A motorcycle's passenger footrest hangs below two M12 flange bolts (24 mm flanges) in frame bosses 22 mm across and 6 mm high, and this member joins the bolts to the footrest's hinge bracket. From the rear bolt's centre and the boss face, the front bolt is 85.4 mm forward and 35.9 mm up; the bracket's flat steel back, 33.5 mm long and 24 mm high, is centred 40 mm forward, 195 mm down and 13 mm out, and a heel guard of 10 mm rod lands 20 mm forward and 163 mm down, and again 9 mm forward and 76 mm down. A foot presses down with 650 N, 35 mm forward and 115 mm out, and may tilt the bracket by 1° at most, in rain and road salt; 50,000 are needed a year.

The foot acts 110 mm outboard of the member's mid-plane, so 650 N gives 72 N m. Two legs share it, and I allow 41 N m on the shorter rear one.

One 16 mm bar of S355, bent to a U of 30 mm radius, makes both legs and passes behind the bracket. It sees 41,000 / 402 = 102 MPa. I estimate 0.7° of tilt; a 14 mm bar would give 1.2°.

The ends are forged to eyes 24 mm wide and 10 mm thick, with 13.5 mm holes. Across the hole, Z is 151 mm³, so a slack bolt means 271 MPa; 8 mm would yield. The dies part in the plane of the U, with 7° of draft, and a domed shoulder leads the round bar into each flat. The bar stands 3 mm behind the seats, inside the bosses' 6 mm.

The front leg has a 3.5° set near its top, which brings its eye onto the bolt.

CAD program (FreeCAD, mm):

```python
"""Hanger, about the centre of its bend: x to the rear, y in toward the frame, z up.

The rear bolt's centre on the boss face is at (50.8, 5, 167.6).
"""

import math

import FreeCAD as App
import Part
from FreeCAD import Vector

bar_d, bend_r = 16, 30
long_lean, long_run, set_angle, long_end = -0.5, 156, 3.5, 46  # each leg ends at its bolt hole
short_lean, short_run = 7, 172.5
bolt_d, bolt_sink = 13.5, 14  # ISO 273 clearance for the frame's M12 flange bolts
flat_w, flat_r, flat_draft = 24, 1.5, 7
flat_t = 10  # set by the bending of the eyes under the foot on the open peg
tip_w, tip_l, tip_bulge, tip_r = 21.5, 18.5, 1, 2.5
neck_w, neck_l = 13, 35
shoulder_at, shoulder_l, shoulder_d, shoulder_r = 27, 11, 8, 3  # the round bar runs out into the flat


def lean(angle):
    """Unit vector in the hanger's plane, leaning from upright toward +x."""
    return Vector(math.sin(math.radians(angle)), 0, math.cos(math.radians(angle)))


long_foot, short_foot = lean(long_lean - 90) * bend_r, lean(short_lean + 90) * bend_r
set_start = long_foot + lean(long_lean) * long_run
set_centre = set_start + lean(long_lean - 90) * bend_r
set_end = set_centre - lean(long_lean - set_angle - 90) * bend_r
legs = ((set_end, long_lean - set_angle, long_end), (short_foot, short_lean, short_run))
eyes = [
    App.Placement(
        start + lean(angle) * run,
        App.Rotation(Vector(0, 1, 0), angle) * App.Rotation(Vector(1, 0, 0), 90),
    )
    for start, angle, run in legs
]


def hanger_eye(run):
    """A barrel-shaped flat with its shoulder, and the straight bar that joins it from -y."""
    neck = [Vector(x, -neck_l, 0) for x in (neck_w / 2, -neck_w / 2)]
    side = [Vector(x, 0, 0) for x in (flat_w / 2, -flat_w / 2)]
    tip = [Vector(x, tip_l - tip_bulge, 0) for x in (tip_w / 2, -tip_w / 2)]
    outline = Part.Wire([
        Part.Arc(neck[0], side[0], tip[0]).toShape(),
        Part.Arc(tip[0], Vector(0, tip_l, 0), tip[1]).toShape(),
        Part.Arc(tip[1], side[1], neck[1]).toShape(),
        Part.makeLine(neck[1], neck[0]),
    ])

    # Offsetting in and back out rounds the corners
    core = Part.Face(outline).makeOffset2D(-tip_r)
    draft = flat_t / 2 * math.tan(math.radians(flat_draft))
    middle = core.makeOffset2D(tip_r).Wires[0]
    top = core.makeOffset2D(tip_r - draft).Wires[0].translated(Vector(0, 0, flat_t / 2))
    half = Part.makeLoft([middle, top], True, True)
    half = half.makeFillet(
        flat_r, [e for e in half.Edges if e.CenterOfMass.z > flat_t / 2 - 0.001]
    )
    flat = half.fuse(half.mirror(Vector(0, 0, 0), Vector(0, 0, 1)))

    # The run-out is an arc tangent to the bar
    drop = (bar_d - shoulder_d) / 2
    runout_r = (shoulder_l**2 + drop**2) / (2 * drop)
    arc = Part.makeCircle(
        runout_r,
        Vector(bar_d / 2 - runout_r, -shoulder_at, 0),
        Vector(0, 0, 1),
        0,
        math.degrees(math.asin(shoulder_l / runout_r)),
    )
    rest = Part.makePolygon([
        Vector(shoulder_d / 2, shoulder_l - shoulder_at, 0),
        Vector(0, shoulder_l - shoulder_at, 0),
        Vector(0, -shoulder_at, 0),
        Vector(bar_d / 2, -shoulder_at, 0),
    ])
    runout = Part.Face(Part.Wire([arc] + rest.Edges)).revolve(
        Vector(0, 0, 0), Vector(0, 1, 0), 360
    )
    bar = Part.makeCylinder(
        bar_d / 2, run - shoulder_at, Vector(0, -run, 0), Vector(0, 1, 0)
    )
    shoulder = bar.fuse(runout)

    # Blend the edges where the flat and the shoulder meet
    eye = flat.fuse(shoulder)
    joint = []
    for edge in eye.Edges:
        mid = Part.Vertex(edge.valueAt((edge.FirstParameter + edge.LastParameter) / 2))
        if all(s.Shells[0].distToShape(mid)[0] < 0.001 for s in (flat, shoulder)):
            joint.append(edge)
    return eye.makeFillet(shoulder_r, joint)


def bar_section(centre, way):
    """The bar's round section, square to way."""
    return Part.Face(Part.Wire([Part.makeCircle(bar_d / 2, centre, way)]))


def hanger_blank():
    """The hanger before its holes are drilled."""
    bend = bar_section(short_foot, lean(short_lean)).revolve(
        Vector(0, 0, 0), Vector(0, 1, 0), 180 + long_lean - short_lean
    )
    long_leg = Part.makeCylinder(bar_d / 2, long_run, long_foot, lean(long_lean))
    set_bend = bar_section(set_start, lean(long_lean)).revolve(
        set_centre, Vector(0, -1, 0), set_angle
    )
    blank = bend.fuse(long_leg).fuse(set_bend)
    for eye, (start, angle, run) in zip(eyes, legs):
        flat_eye = hanger_eye(run)
        flat_eye.Placement = eye
        blank = blank.fuse(flat_eye)
    return blank


hanger = hanger_blank()
for eye in eyes:
    hole = Part.makeCylinder(bolt_d / 2, flat_t, Vector(0, 0, -flat_t / 2))
    sink = Part.makeCone(
        bolt_sink / 2, 0, bolt_sink / 2, Vector(0, 0, flat_t / 2), Vector(0, 0, -1)
    )
    drill = hole.fuse(sink)
    drill.Placement = eye
    hanger = hanger.cut(drill)

result = hanger
Part.show(result)
```
